Eight pneumatic valves are clamped in a stack, and a light plate must shut their galleries at one end against 8 bar; 20,000 are needed a year, for -5 to 50 °C and oil mist. With x from the fittings' side and z from the panel, the last valve opens onto it at x 14–48, z 5–14.6; x 41–48, z 18.2–35.5; x 34.6–37.4, z 10–72; and five times within x 9–31, 5.4 mm high, centred on z 23.5 to 59.5 every 9 mm, with a rubber bead 1.8 mm outside. Three M4 tie bolts (3 kN, 7 mm heads) seat 10.5 mm from the valves at (4.3, 5), (4.3, 83) and (54.5, 35); M4 panel screws enter 6.5 mm from the valves at x 10 and 54, and a cover on x 59 needs M4 threads at z 6 and 82 and a 3 mm dowel at z 16, all 14.7 mm from the valves.

The plate ends the galleries, seats the tie bolts, and carries the panel screws and the cover. A solid block of 59 x 88 x 20 mm is 104 cm³, or 280 g in aluminium. It is therefore die-cast in A380 with pockets up to 17 mm deep, tapered 2° to leave the die.

The pockets stay clear of the bead's line, so the bead always presses on solid metal. A 3 mm floor remains. Across the widest gallery, 8 bar stresses it with 0.5 x 0.8 x (9.6 / 3)² = 4 MPa.

The bolt heads sit in notches 9.5 mm deep that open to the sides. A closed counterbore 8.2 mm wide at x 4.3 would leave 0.2 mm of wall.

The inner face, the back and the cover's face are cast with 0.6 mm of stock and milled, because the gasket, panel and cover need them flat. The threads and the dowel's hole are then drilled from those faces.

The model, in CadQuery:

```python
"""Closing plate."""

import cadquery as cq

STATIONS, PITCH = 8, 14
PLATE = 20
HEIGHT = 59
EDGE_R = 0.8
DEPTH = 88  # from the back to the flat fronts of the plates
STACK = STATIONS * PITCH
TIE_X, TIE_IN = 4.3, 5
TIES = [(TIE_X, DEPTH - TIE_IN), (TIE_X, TIE_IN), (54.5, 35)]  # x, z
STOCK, CAST_FILLET = 0.6, 0.6  # on cast faces that are milled, and in the floors of pockets
M4 = (4, 0.7, 3.3)
M4_CORED = 5.3
NOTCH = 41
CHAMBER_MID = 41.5
CHAMBER_PITCH = 9
CHAMBER_FROM, CHAMBER_END = 9, 31
LAND = 1.8  # from a window's edge to the middle of the gasket's bead
CHAMBER_Z = [CHAMBER_MID + n * CHAMBER_PITCH for n in range(-2, 3)]
CHAMBER = [(CHAMBER_FROM, CHAMBER_END, z - CHAMBER_PITCH / 2 + LAND, z + CHAMBER_PITCH / 2 - LAND) for z in CHAMBER_Z]
PILOT_SUPPLY, PILOT_EXHAUST = (14, 48, 5, 14.6), (NOTCH, 48, 18.2, 35.5)  # galleries 12/14 and 82/84
CHANNEL = (CHAMBER_END + 2 * LAND, NOTCH - 2 * LAND, 10, 72)
LIP, LIP_STEP, SLOT_X, SLOT_W, SLOT_L = 2, 0.4, (26.7, 38.8), 3, 3.1
SLOT_H = 7  # the two slots in each plate's front open into the pocket under them
HEAD_NOTCH, HEAD_NOTCH_DEEP = 8.4, 9.5
DEEP = 17
MIDDLE = 14
SHALLOW = 11
PLATE_POCKETS = {DEEP: [(2.5, 9.7, 9.7, 17), (2.5, 9.7, 66, 78), (11, 43, 76.5, 82), (51.7, 56.8, 19.5, 30.5), (NOTCH, 56.5, 39.5, 75)],
                 MIDDLE: [(2, 5.6, 19, 64)], SHALLOW: [(45, 56.5, 78.5, 85.2), (51.7, 56.8, 7.5, 25)]}
CLOSING_POCKETS = {DEEP: [*CHAMBER, PILOT_EXHAUST, (12.8, 31, 66, 74.3), (PILOT_SUPPLY[0], 41, *PILOT_SUPPLY[2:])],
                   MIDDLE: [(CHANNEL[0] - 0.4, CHANNEL[1] + 0.4, 17, CHANNEL[3])], SHALLOW: [(43, *PILOT_SUPPLY[1:])]}
MOUNT_X = (10, 54)
MOUNT_Y = 6.5
MOUNT_THREAD = 9.2
LID_SCREW_Y = 70.7
LID_SCREW_IN = 6
LID_Y = STACK / 2 - LID_SCREW_Y
LID_SCREWS = [(LID_Y, z) for z in (LID_SCREW_IN, DEPTH - LID_SCREW_IN)]
LID_THREAD = 11.5
DOWELS, DOWEL, DOWEL_IN = [(LID_Y, 16)], 3, 5.5  # ISO 2338; it guides the cover into place


def rectangles(spans, radius=1.5):
    sketch = cq.Sketch()
    for x0, x1, z0, z1 in spans:
        sketch = sketch.push([((x0 + x1) / 2, (z0 + z1) / 2)]).rect(x1 - x0, z1 - z0).reset()
    return sketch.vertices().fillet(radius).reset()


def across(sketch, start, end, angle=2):
    """Prisms along the stack, from a sketch in x and z, that narrow toward the second level by the draft angle."""
    return cq.Workplane("XZ", origin=(0, start, 0)).placeSketch(sketch).extrude(start - end, taper=angle)


def holes(plane, places, d, depth):
    """Cylinders from a face of the plate; the depth is signed along the plane's normal."""
    return plane.pushPoints(places).circle(d / 2).extrude(depth)


# the casting, with its inner face at y = 0 and milling stock on it
plate = across(rectangles([(0, HEIGHT + STOCK, -STOCK, DEPTH)], EDGE_R), -LIP, -PLATE, 1)
plate = plate.union(across(rectangles([(0, HEIGHT + STOCK, -STOCK, DEPTH - LIP_STEP)], EDGE_R), -LIP, STOCK, 1))

for depth, spans in CLOSING_POCKETS.items():
    pockets = across(rectangles(spans + PLATE_POCKETS[depth]), STOCK, -depth)
    plate = plate.cut(pockets.faces("<Y").edges().fillet(CAST_FILLET))

slots = [(x - SLOT_W / 2, x + SLOT_W / 2, DEPTH - SLOT_H, DEPTH + LIP) for x in SLOT_X]
plate = plate.cut(across(rectangles(slots, 0.5), STOCK, -SLOT_L))

plate = plate.cut(across(cq.Sketch().push(TIES).circle(M4_CORED / 2).reset(), STOCK, HEAD_NOTCH_DEEP - PLATE))

(x0, z0), (x1, z1), (x2, z2) = TIES
half = HEAD_NOTCH - x0
notches = [(-PLATE, x0 + half, z0 - half, z0 + PLATE), (-PLATE, x1 + half, z1 - PLATE, z1 + half), (x2 - half, x2 + PLATE, z2 - half, z2 + half)]
plate = plate.cut(across(rectangles(notches, 2), -PLATE, HEAD_NOTCH_DEEP - PLATE, 1.5))

# the machining
plate = plate.intersect(cq.Workplane("XY", origin=(0, -PLATE, 0)).box(HEIGHT, PLATE, DEPTH, centered=False))

lid_face = cq.Workplane("YZ", origin=(HEIGHT, 0, 0))
back = cq.Workplane("XY")
mounts = [(x, -MOUNT_Y) for x in MOUNT_X]
plate = (
    plate
    .cut(holes(lid_face, LID_SCREWS, M4[0], -LID_THREAD))
    .cut(holes(lid_face, LID_SCREWS, M4[2], -(LID_THREAD + 3 * M4[1])))
    .cut(holes(lid_face, DOWELS, DOWEL, -DOWEL_IN))
    .cut(holes(lid_face, DOWELS, DOWEL - 0.2, -(DOWEL_IN + 1)))
    .cut(holes(back, mounts, M4[0], MOUNT_THREAD))
    .cut(holes(back, mounts, M4[2], MOUNT_THREAD + 3 * M4[1]))
)

result = plate
```
